Housing at a robot's elbow that carries two drives and the forearm. Datum: elbow axis and the forearm's middle plane.

- Elbow reducer: face 48 mm to the arm side, pilot Ø112, 12 M8 on Ø88.
- Its motor: same axis, from the other side; face 6 mm to the arm side, pilot Ø110, four M8 on Ø145.
- Forearm roll axis: square to the elbow axis, 190 above. Reducer face 214 ahead, pilot Ø115, 12 M5 on Ø132.
- Roll input: a Ø33 shaft spinning at 4,800 rpm; rear bearing 42 x 7 with its face 15 ahead; at the front a Ø60 flange, 168.5 to 177.5 ahead.
- Roll motor: 60 mm square, 75 below that axis, shaft rearward from the same face, movable for belt tension.
- A 28 mm cable conduit enters from the arm side.
- User's equipment: four M6 on top, 280 above the elbow axis; an outlet plate 88 x 74 on the side away from the arm, 102 out.
- The elbow reducer's grease drains downward, plug M10 x 1. A Ø5 gauge pin sets the zero of each axis.
- End stops strike at 113 mm from the elbow axis, 93 to the arm side: 34 kN.
- Drive torque 1,020 N m peak. Weight hangs on the shoulder.
- Mist, dust; 500 a year.

Weight counts here and the inside is crowded, so the housing is sand cast in A356 round one core, heat treated, and machined from all sides. The general wall is 7 mm.

A barrel 200 mm across holds the elbow reducer and its motor back to back. A neck leads up to a round nose for the roll reducer.

Inside, a 12 mm bulkhead carries the rear bearing and the roll motor's plate. The large rear opening lets motor, belt and pulley go in and out. A cast tunnel of 37 mm bore surrounds the Ø33 shaft, with 2 mm clear all round, to keep loose cables off it. From 160.5 ahead it widens into a bell of 66 mm bore and 6 mm wall, 3 mm clear round the Ø60 flange. The bell reaches 179 ahead and leaves a slit of 2.5 mm before the roll reducer's case. A plain tunnel would have to stop behind the flange, 21 mm short of the case, and would leave the flange and the end of the shaft spinning bare beside the cables.

A curved rib between radii 99 and 126 meets the end stops. Its ends are cut to lie flat on them.

The conduit enters through a round pod on the arm side. Two raised pads on top carry M6 threads.

The part in build123d (millimetres):

```python
"""Elbow housing. The origin lies on the elbow axis (J3), in the forearm's middle plane: x runs ahead along the forearm, z up to its roll axis (J4), and the arm is on the -y side."""

import math
from bisect import bisect
from functools import cache
from itertools import accumulate
from typing import NamedTuple
from build123d import *

ELBOW_OFFSET = 190  # J3 to J4
FOREARM_LENGTH = 800  # J3 to the wrist centre, along J4
DRAFT = 1.5  # castings and mouldings
SLOPE = math.tan(math.radians(DRAFT))
BARREL_R, NOSE_R, NOSE_X, ELBOW_WALL = 100, 86, 236, 7
NECK = [(-BARREL_R, -100, 100, -62, 62), (12, -99, 112, -63, 63), (45, -88, 127, -67, 67), (72, -68, 145, -71, 71), (98, -48, 178, -74, 74), (125, -30, 206, -76, 76), (160, -20, 218, -77, 77), (190, -15, 220, -77, 77)]  # z, x0, x1, y0, y1
BARREL_UNDERSIDE = [(-130, -130), (130, -130), (130, -86), (-130, -21)]  # x, z; at the front it ends where the neck leaves the barrel
HEAD = [(-95, 66, 2.2), (0, 68, 2.4), (100, 84, 2.4), (180, 101, 2.05), (NOSE_X, 104, 2)]  # x, underside, its fullness
REAR_X = -47
REAR_TILT = 15
REAR_LOW = -142  # where the rear cover's joint face runs out, down its slope
ELBOW_Y0, ELBOW_Y1 = -76, 78  # faces toward the arm and under the motor cover
SIDE_POD = (95, 195)
SIDE_POD_R = 62
SIDE_POD_Y = -98
USER_PAD, USER_PAD_SIZE, USER_PAD_Y = (70, 192), (88, 74), 102
TOP_PADS_X, TOP_PAD_Z, TOP_PAD_W = (52, 122), 280, 104
NECK_BOSS = (14, 114, 79)  # x, z and height of the low boss over the collar
J3_SEAT_Y, J3_MOTOR_Y = -48, -6
BULKHEAD_X, J4_SEAT_X = 15, 214
GASKET_GAP = 0.8
FOAM_GAP = 2
LIMITER_L = 6
CAP3_R = 88
CAP3_BULGE = 101
J3_STOP_FACE = 55
J3_STOP_TURN = 12  # to the rear from the arm's line
J3_RIB_Y = -104
J3_RIB = (99, 126)
J3_STOPS = (93, -153)
ZERO_D = 5
BIG_PILOT = 110
BIG_PCD = 145
BELT_SPAN = {4: 75, 5: 185, 6: 120}
J4_IN_X = J4_SEAT_X - 39.5
LEAD_IN = 0.4  # chamfer at the mouth of each seat in a casting
END_PLAY = 1  # behind the rear bearing of the J4 input, which its reducer locates
PLATE_T = 4
THICK_T = 6
POD_TURN = -13
POD_SILL = -26
STUD_HOLES, STUD_D = [(y, ELBOW_OFFSET + z) for y in (-52, 52) for z in (-9, 3)], 8.5  # y, z of the holes in the bulkhead by which the elbow is held for machining
TAB = (222, -20)  # z, y of the tie tab behind the bulkhead


def facing(way, x=0, y=0, z=0):
    """A frame at a point whose Z looks along the named axis. Its X is the link's x, or the link's z where it looks along x."""
    out = {"+x": (1, 0, 0), "-x": (-1, 0, 0), "+y": (0, 1, 0), "-y": (0, -1, 0), "+z": (0, 0, 1), "-z": (0, 0, -1)}[way]
    return Location(Plane((x, y, z), x_dir=(0, 0, 1) if "x" in way else (1, 0, 0), z_dir=out))


def polar(r, angle):
    return r * math.cos(math.radians(angle)), r * math.sin(math.radians(angle))


def ring(pcd, count, start=0):
    return [polar(pcd / 2, start + 360 * k / count) for k in range(count)]


def corners(w, h, x=0, y=0):
    return [(x + i * w / 2, y + j * h / 2) for i, j in ((1, 1), (-1, 1), (-1, -1), (1, -1))]


def up(z):
    return Pos(0, 0, z)


def spin(angle):
    return Rot(0, 0, angle)


FLIP, CUT = Rot(180, 0, 0), Mode.SUBTRACT
REAR_AT = Pos(REAR_X, 0, ELBOW_OFFSET) * Rot(0, REAR_TILT, 0) * facing("-x")


def turned(profile, at=Location(), radii=()):
    """A solid of revolution about Z from (radius, z) points; radii are (index of a point, fillet)."""
    with BuildPart() as part:
        with BuildSketch(Plane.XZ) as half:
            Polygon(*profile, align=None)
            for k, r in radii:
                fillet(half.vertices().sort_by_distance((*profile[k], 0))[0], r)
        revolve(axis=Axis.Z)
    return at * part.part


def rod(r, z0, z1, at=Location(), taper=0.0):
    """A cylinder along Z that has radius r at z1, and grows toward z0 by the taper."""
    return turned([(0, z0), (r + taper * abs(z1 - z0), z0), (r, z1), (0, z1)], at)


def outline(points, radius=0.0):
    with BuildSketch() as sketch:
        Polygon(*points, align=None)
        if radius:
            fillet(sketch.vertices(), radius)
    return sketch.sketch


def prism(shape, z0, z1, at=Location(), taper=0.0):
    """A sketch extruded from z0 to z1; it shrinks on the way by taper degrees."""
    with BuildPart() as part:
        with BuildSketch(Plane.XY.offset(z0)):
            add(shape)
        extrude(amount=z1 - z0, taper=taper)
    return at * part.part


def block(x0, x1, y0, y1, z0, z1, radius=0.0, at=Location(), taper=0.0):
    return prism(outline([(x0, y0), (x1, y0), (x1, y1), (x0, y1)], radius), z0, z1, at, taper)


def blend(solid, radius):
    """Joins a solid to the part being built, with a fillet where they meet."""
    add(solid)
    fillet(edges(Select.NEW), radius)


def even(rows, count):
    """Rows at even steps, on curves that pass through the given ones without overshooting them."""
    steps = [math.hypot(b[0] - a[0], max(abs(v - u) for u, v in zip(a[1:5], b[1:5]))) for a, b in zip(rows, rows[1:])]
    rates = [[(v - u) / h for u, v in zip(a, b)] for a, b, h in zip(rows, rows[1:], steps)]
    slopes = [rates[0], *([2 * p * q / (p + q) if p * q > 0 else 0 for p, q in zip(a, b)] for a, b in zip(rates, rates[1:])), rates[-1]]
    out = []
    for i in range(count):
        s, k = i * sum(steps) / (count - 1), 0
        while k < len(steps) - 1 and s > steps[k]:
            s, k = s - steps[k], k + 1
        t, h = s / steps[k], steps[k]
        out.append([(1 + 2 * t) * (1 - t) ** 2 * a + t * (1 - t) ** 2 * h * p + t * t * (3 - 2 * t) * b + t * t * (t - 1) * h * q for a, b, p, q in zip(rows[k], rows[k + 1], slopes[k], slopes[k + 1])])
    return out


def section(x, y0, y1, z0, z1, above, below, mid, slope):
    """The outline across X at x. above and below say how full its halves are (2 an ellipse, 6 nearly square); both lean in from mid by slope."""
    y, half, edges = (y0 + y1) / 2, (y1 - y0) / 2, []
    for high, power in ((z1 - mid, above), (z0 - mid, below)):
        lean = min(slope * abs(high), 0.6 * half)
        turns = [k * math.pi / 400 for k in range(401)]
        rise = [abs(math.sin(t)) ** (2 / power) if 0 < k < 400 else 0 for k, t in enumerate(turns)]
        fine = [Vector(x, y + (half - lean * r) * math.copysign(abs(math.cos(t)) ** (2 / power), math.cos(t)), mid + high * r) for t, r in zip(turns, rise)]
        run = [0, *accumulate((b - a).length for a, b in zip(fine, fine[1:]))]
        spots = [(bisect(run, s := run[-1] * k / 12) - 1, s) for k in range(1, 12)]
        points = [fine[0], *(fine[i] + (fine[i + 1] - fine[i]) * ((s - run[i]) / (run[i + 1] - run[i])) for i, s in spots), fine[-1]]
        ways = [Vector(0, -lean, way * high).normalized() * (run[-1] / 12) for way in (1, -1)]
        edges.append(Edge.make_spline(points, ways, parameters=list(range(13)), scale=False))
    return Wire(edges)


def body(rows, count=16, slope=SLOPE, at=Plane.XY):
    """A smooth solid along X through rows (x, y0, y1, z0, z1, above, below, mid)."""
    return Solid.make_loft([at * section(*row, slope) for row in even(rows, count)])


PITCH = {3: 0.5, 4: 0.7, 5: 0.8, 6: 1, 8: 1.25, 10: 1.5, 12: 1.75}
CLEARANCE = {3: 3.4, 4: 4.5, 5: 5.5, 6: 6.6, 8: 9, 10: 11, 12: 13.5}
HEAD_D = {3: 5.5, 4: 7, 5: 8.5, 6: 10, 8: 13, 10: 16, 12: 18}  # ISO 4762


class Screws(NamedTuple):
    """Like screws in one face. Each place is the mouth of a thread, with Z toward the head; grip is what they clamp, and through the length of an open thread."""

    m: int
    length: float
    grip: float
    frame: Location
    points: list
    through: float = 0
    fine: float = 0
    drilled: float = 0  # where the hole goes on, as a grease way or to meet another

    def on(self, frame):
        return self._replace(frame=frame * self.frame)

    @property
    def places(self):
        return [self.frame * Pos(*p) for p in self.points]

    @property
    def pitch(self):
        return self.fine or PITCH[self.m]

    @property
    def thread_depth(self):
        return self.through or math.ceil(self.length - self.grip + 2 * self.pitch)

    @property
    def drill_depth(self):
        return self.through or self.drilled or self.thread_depth + math.ceil(2.5 * self.pitch)


def holes(places, d, z0, z1):
    """Cuts a hole from z0 to z1 at each place in the part being built."""
    with Locations(*[place * up((z0 + z1) / 2) for place in places]):
        Cylinder(d / 2, abs(z1 - z0), mode=CUT)


def tapped(*patterns):
    """Cuts all the threads and their core holes in one pass, which saves time."""
    cutters = []
    for s in patterns:
        core = (s.m - s.pitch) / 2
        tip = [(0, -s.thread_depth)] if s.through else [(0, -s.drill_depth), (core, -s.drill_depth), (core, -s.thread_depth)]
        cutter = turned([*tip, (s.m / 2, -s.thread_depth), (s.m / 2, 0.5), (0, 0.5)])
        cutters += [place * cutter for place in s.places]
    add(cutters, mode=CUT)


def cleared(s, counterbore=0.0, start=-0.5):
    holes(s.places, CLEARANCE[s.m], start, s.grip + 0.5)
    if counterbore:
        holes(s.places, HEAD_D[s.m] + 1, s.grip, s.grip + counterbore)


def outward(point, centre=None):
    """A frame at a screw whose X runs away from the centre, or from the X axis if no centre is given."""
    (x, y), (cx, cy) = point, centre or (min(point[0], FOREARM_LENGTH), 0)
    return Pos(x, y) * spin(math.degrees(math.atan2(y - cy, x - cx)))


def ears(points, r, centre=None, reach=16):
    """A tongue that runs outward from each screw: a boss in a wall, or a recess for the head."""
    with BuildSketch() as sketch:
        with Locations(*[outward(point, centre) * Pos(reach / 2, 0) for point in points]):
            SlotCenterToCenter(reach, 2 * r)
    return sketch.sketch


HERE = Location()
J3_AT = facing("-y", y=J3_SEAT_Y)
J3_MOTOR_AT = facing("-y", y=J3_MOTOR_Y) * spin(90)
J4_AXIS = facing("+x", z=ELBOW_OFFSET)
J4_MOTOR_AT = facing("-x", BULKHEAD_X, 0, ELBOW_OFFSET - BELT_SPAN[4])
LEFT = facing("+y")
RIGHT = facing("-y")
CAP3_FACE = facing("+y", y=ELBOW_Y1) * spin(-90)
CAP3_AT = CAP3_FACE * up(FOAM_GAP)
POD_FACE, USER_FACE = facing("-y", SIDE_POD[0], SIDE_POD_Y, SIDE_POD[1]) * spin(POD_TURN), facing("+y", USER_PAD[0], USER_PAD_Y, USER_PAD[1])
POD_AT, USER_AT = POD_FACE * up(GASKET_GAP), USER_FACE * up(GASKET_GAP)
TAB_AT = facing("-x", BULKHEAD_X, TAB[1], TAB[0]) * spin(-90)
BRACKET_SCREWS = Screws(4, 12, PLATE_T, HERE, [(x, POD_SILL - 12) for x in (-20, 20)])
TAB_SCREWS = Screws(4, 12, PLATE_T, HERE, ring(14, 2), 13)
BIG_MOTOR_SCREWS = Screws(8, 25, 12, FLIP, ring(BIG_PCD, 4, 45))
J3_CARRIER_SCREWS = Screws(8, 30, 18, FLIP, [polar(44, a + b) for a in (30, 150, 270) for b in (-33, -11, 11, 33)])  # the drain passes between two groups
CAP3_SCREWS = Screws(4, 14, LIMITER_L, up(-FOAM_GAP), [polar(83, a) for a in (65, -65, 155, -155)])
J4_CASE_SCREWS = Screws(5, 20, 11, up(J4_SEAT_X), ring(132, 12))
MOTOR_PLATE_SCREWS = Screws(4, 14, THICK_T, HERE, corners(22, 77, 19), 13)
REAR_MIDDLE = (-15, 0)
REAR_SCREWS = Screws(4, 16, 8 + GASKET_GAP, up(-GASKET_GAP), [(x, s * y) for x, y in ((57, 53), (-18, 77), (-102, 46)) for s in (1, -1)])
POD_SCREWS = Screws(5, 50, 40 + GASKET_GAP, up(-GASKET_GAP), [(s * x, y) for x, y in ((37, 32), (43, -28)) for s in (1, -1)])
USER_SCREWS = Screws(4, 12, PLATE_T + GASKET_GAP, up(-GASKET_GAP), corners(USER_PAD_SIZE[0] - 12, USER_PAD_SIZE[1] - 12))
TOP_PAD_THREADS = Screws(6, 9, 0, up(TOP_PAD_Z), [(x, y) for x in TOP_PADS_X for y in (-42, 42)])
J3_ZERO, ZERO_BOSS_R = (27, -81), 7  # on a boss outside the reducer's flange; a gauge pin enters it through the arm when J3 is at zero
COLLAR_ZERO = (RIGHT * Pos(*J3_ZERO, -ELBOW_Y0), 12)
J4_ZERO = spin(157.5) * Pos(82, 0)
NOSE_ZERO = (J4_AXIS * J4_ZERO * up(NOSE_X), 10)


def reamed(place, depth, d=ZERO_D):
    holes([place], d, -depth, 1)
    holes([place], d - 0.2, -depth - 1, 0)


def slotted(place, depth):
    add(prism(ears([(0, 0)], ZERO_D / 2, (-1, 0), 12), -depth, 1, place), mode=CUT)


def grease_port(frame, wall=0, drilled=0):
    return Screws(10, 8, 0, frame, [(0, 0)], wall, 1, drilled)


ELBOW_PORTS = [grease_port(facing("-z", 0, -39, -98.5), drilled=78)]


def lug(shape, z0, z1, at):
    """A cast lug with draft and round edges that stands from z0 to z1."""
    with BuildPart() as part:
        add(prism(shape, z0, z1, taper=DRAFT))
        fillet(part.edges().group_by(Axis.Z)[-1], 3)
    return at * part.part


def bulged(r, reach, half):
    """A circle with a bulge toward +X, for a motor and its plugs."""
    with BuildSketch() as plan:
        Circle(r)
        add(outline([(0, -half), (reach, -half), (reach, half), (0, half)], half - 30))
    return plan.sketch


def elbow_head(inset=0.0, end=NOSE_X):
    r = NOSE_R - inset
    return body([(min(x, end), -r, r, low + inset, ELBOW_OFFSET + r, 2, n, ELBOW_OFFSET) for x, low, n in HEAD], 8, 0)


def elbow_neck(inset=0.0):
    r, (_, _, _, y0, y1) = BARREL_R - inset, NECK[0]
    barrel = [(-r * math.cos(t), -r * math.sin(t), r * math.sin(t) + 9 * (t / 1.5) ** 4, y0 + inset, y1 - inset) for t in (0.1, 0.3, 0.5, 0.7, 0.9, 1.1, 1.3, 1.5)]
    rows = barrel + [(z, x0 + inset, x1 - 1.4 * inset, y0 + inset, y1 - inset) for z, x0, x1, y0, y1 in NECK[1:]]
    return body([(*row, 5, 5, 0) for row in rows], 24, at=Plane((0, 0, 0), x_dir=(0, 0, 1), z_dir=(0, 1, 0)))


def stop_rib():
    """The curved rib over the J3 collar; each end lies flat on its end stop."""
    with BuildSketch() as rib:
        Circle(J3_RIB[1])
        Circle(J3_RIB[0], mode=CUT)
        for angle, side in zip(J3_STOPS, (1, -1)):
            with Locations(spin(angle - J3_STOP_TURN - 90) * Pos(0, side * (J3_STOP_FACE + 150))):
                Rectangle(300, 300, mode=Mode.INTERSECT)
        fillet(rib.vertices(), 5)
    return rib.sketch


@cache
def elbow_outer(stock=0.0):
    with BuildPart() as elbow:
        add(elbow_head())
        blend(elbow_neck(), 11)
        add(block(REAR_LOW - 10, 200, stock, 150, -200, 200, 10, REAR_AT * RIGHT), mode=CUT)  # the rear cover's place
        blend(rod(SIDE_POD_R, 30, -SIDE_POD_Y, facing("-y", SIDE_POD[0], 0, SIDE_POD[1]), 0.1), 8)
        blend(prism(outline(corners(*USER_PAD_SIZE), 6), USER_PAD_Y, 50, facing("+y", USER_PAD[0], 0, USER_PAD[1]), -4), 8)
        add(rod(90, 20, -ELBOW_Y0, RIGHT, SLOPE))  # collar round the J3 reducer
        add(rod(ZERO_BOSS_R, -40, 0, COLLAR_ZERO[0], SLOPE))
        add(prism(bulged(CAP3_R + 3, CAP3_BULGE + 2, 44), ELBOW_Y1, 10, LEFT * spin(-90), -DRAFT))  # pad of the motor cover
        for side in (LEFT, RIGHT):  # draft under the barrel
            add(turned([(BARREL_R - 0.5, 0), (130, 0), (130, 70), (BARREL_R - 0.5 - 70 * SLOPE, 70)], side) & prism(outline(BARREL_UNDERSIDE), -200, 200, RIGHT), mode=CUT)
        with BuildPart():  # pads for the user's equipment; their blends run out into those of the pods
            add(rod(NOSE_R - 0.3, 15, 160, J4_AXIS * spin(180)))
            for x in TOP_PADS_X:
                left, right = (block(x - 13, x + 13, 235, TOP_PAD_Z + 3, 0, s * TOP_PAD_W / 2, 5, RIGHT, DRAFT) for s in (1, -1))
                blend(left + right, 5)
        add(lug(stop_rib(), 40, -J3_RIB_Y, RIGHT))
        add(lug(outline(corners(24, 24, *NECK_BOSS[:2]), 6), 40, NECK_BOSS[2], RIGHT))
    return elbow.part


class Seat(NamedTuple):
    """A stepped bore about a frame's Z, from its mouth inward: (radius, z of the floor) for each step."""

    frame: Location
    mouth: float
    steps: list


def bored(*seats):
    """Cuts the seats into the part being built, each with a lead-in."""
    for frame, mouth, steps in seats:
        first = steps[0][0]
        profile, z = [(0, mouth + 0.5), (first + LEAD_IN + 0.5, mouth + 0.5)], mouth - LEAD_IN
        for r, floor in steps:
            profile, z = profile + [(r, z), (r, floor)], floor
        add(turned(profile + [(0, z)], frame), mode=CUT)


ELBOW_SEATS = [
    Seat(J3_AT, J3_SEAT_Y - ELBOW_Y0, [(81, 3), (56, 0)]),
    Seat(J3_MOTOR_AT * FLIP, 0, [(BIG_PILOT / 2, -24), (24, -43)]),
    Seat(J4_AXIS, NOSE_X, [(75, J4_SEAT_X), (57.5, J4_SEAT_X - 23)]),
    Seat(facing("-x", BULKHEAD_X, 0, ELBOW_OFFSET), 0, [(21, -7 - END_PLAY)]),
]


def motor_well():
    """The opening for the J3 motor and its plugs."""
    with BuildSketch() as plan:
        RectangleRounded(136, 136, 26)
        add(outline([(0, -33), (92, -33), (92, 33), (0, 33)], 10))
    return plan.sketch


def pod_mouth():
    with BuildSketch() as plan:
        Circle(SIDE_POD_R - 8)
        split(bisect_by=Plane((0, POD_SILL, 0), z_dir=(0, 1, 0)))
        add(ears(POD_SCREWS.points, 7, (0, 0)), mode=CUT)
    return plan.sketch


def user_opening():
    return outline(corners(USER_PAD_SIZE[0] - 14, USER_PAD_SIZE[1] - 14), 16)


@cache
def elbow_room():
    """The housing's room: a bulkhead carries the J4 motor, and a tunnel shields the J4 shaft, and widens into a bell round its flange."""
    with BuildPart() as room:
        add(elbow_head(ELBOW_WALL, J4_SEAT_X - 22))
        add(block(-200, 200, -200, 200, 1, 150, at=REAR_AT), mode=CUT)
        with BuildPart():
            add(elbow_neck(ELBOW_WALL))
            split(bisect_by=Plane.YZ.offset(J4_SEAT_X - 26), keep=Keep.BOTTOM)
        add(rod(96, 30, 100, RIGHT), mode=CUT)  # wall behind the J3 reducer
        add(block(-69, 69, -69, 69, -J3_MOTOR_Y, 32, 20, RIGHT), mode=CUT)  # seat of the J3 motor
        with BuildPart(mode=CUT):
            add(block(108, 300, -100, 100, -BULKHEAD_X - 12, -BULKHEAD_X - 2, at=facing("-x")))
            add(block(112, 234, -45, 45, -BULKHEAD_X - 3, -BULKHEAD_X, 8, facing("-x")))
            add(block(-40, 33, -33, 33, -20, 5, 5, J4_MOTOR_AT), mode=CUT)
            holes([facing("-x", BULKHEAD_X, y, 216) for y in (-58, 58)], 24, -20, 5)
            bell = [(39, J4_IN_X - 20), (39, J4_IN_X + 4.5), (33, J4_IN_X + 4.5), (33, J4_IN_X - 14)]  # round the shaft's flange and its screws
            add(turned([(0, BULKHEAD_X + 5), (25, BULKHEAD_X + 5), (25, J4_IN_X - 20), *bell, (0, J4_IN_X - 14)], J4_AXIS))
            add(rod(18.5, 0, J4_IN_X, J4_AXIS), mode=CUT)
        add(prism(ears(REAR_SCREWS.points, 7, REAR_MIDDLE), -20, 5, REAR_AT), mode=CUT)
        add(prism(motor_well(), J3_MOTOR_Y - ELBOW_Y1 + 1, 1, CAP3_FACE))
        add(prism(pod_mouth(), -50, 1, POD_FACE))
        add(prism(user_opening(), -45, 1, USER_FACE))
    return room.part


ELBOW_THREADS = [BIG_MOTOR_SCREWS.on(J3_MOTOR_AT), CAP3_SCREWS.on(CAP3_AT), J4_CASE_SCREWS.on(J4_AXIS), MOTOR_PLATE_SCREWS.on(J4_MOTOR_AT), TAB_SCREWS.on(TAB_AT), REAR_SCREWS.on(REAR_AT * up(GASKET_GAP)), POD_SCREWS.on(POD_AT), BRACKET_SCREWS.on(POD_FACE), USER_SCREWS.on(USER_AT), TOP_PAD_THREADS, *ELBOW_PORTS]
STUDS_AT = [facing("-x", BULKHEAD_X, y, z) for y, z in STUD_HOLES]

with BuildPart() as elbow:
    add(elbow_outer())
    add(elbow_room(), mode=CUT)
    split(bisect_by=Plane.XY.offset(TOP_PAD_Z), keep=Keep.BOTTOM)
    bored(*ELBOW_SEATS)
    cleared(J3_CARRIER_SCREWS.on(J3_AT))
    holes(STUDS_AT, STUD_D, -14, 1)
    tapped(*ELBOW_THREADS)
    reamed(*COLLAR_ZERO)
    slotted(*NOSE_ZERO)

result = elbow.part
```
